On a hot wire foam cutter the wire's anchor carries up to 3 A at low voltage, and must not touch the steel carriage that holds it. The anchor's M8 shank passes through a 12 H7 hole in a 2 mm plate. On each side there is a steel washer, 16 mm across with an 8.4 mm bore, and a lock nut tightened to 4 N m clamps the stack.

Design the part that goes between washer and plate, one on each side, and also keeps the shank away from the hole's edge. The wire pulls on the anchor with up to 43 N, partly sideways, and the joint must not loosen over the years. The spring hooked to one anchor warms to 70 °C. 240 a year.

The clamp decides the material. At 4 N m an M8 nut pulls with about 4 / (0.2 × 0.008) = 2,500 N. A soft plastic would creep and let the nut go slack, so I use phenolic laminate, which also stands the 70 °C.

It is a shoulder washer, turned from rod. The 16 mm flange matches the steel washer, so the load spreads over its whole width. Between that and the 12 mm hole it bears on 88 mm², or 28 MPa. The flange is 2 mm thick.

An 11.8 mm spigot centres it in the hole, and the 8.2 mm bore guides the shank. The spigot is 0.8 mm long. Two of them take 1.6 mm of the 2 mm plate, so both flanges seat before the spigots can meet. The same part serves both sides.

The part in FreeCAD (millimetres):

```python
"""Insulator. A shoulder washer: one on each side of the web keeps the anchor off the carriage."""

import FreeCAD as App
import Part
from FreeCAD import Vector

END_SEAT = 12
INSULATOR_D, INSULATOR, INSULATOR_BORE = 16, 2, 8.2
INSULATOR_SPIGOT_D, INSULATOR_SPIGOT = END_SEAT - 0.2, 0.8

insulator = Part.makeCylinder(INSULATOR_D / 2, INSULATOR)
spigot = Part.makeCylinder(INSULATOR_SPIGOT_D / 2, INSULATOR_SPIGOT, Vector(0, 0, -INSULATOR_SPIGOT))
bore = Part.makeCylinder(INSULATOR_BORE / 2, INSULATOR + INSULATOR_SPIGOT + 2, Vector(0, 0, -INSULATOR_SPIGOT - 1))
insulator = insulator.fuse(spigot).cut(bore).removeSplitter()

result = insulator
Part.show(result)
```
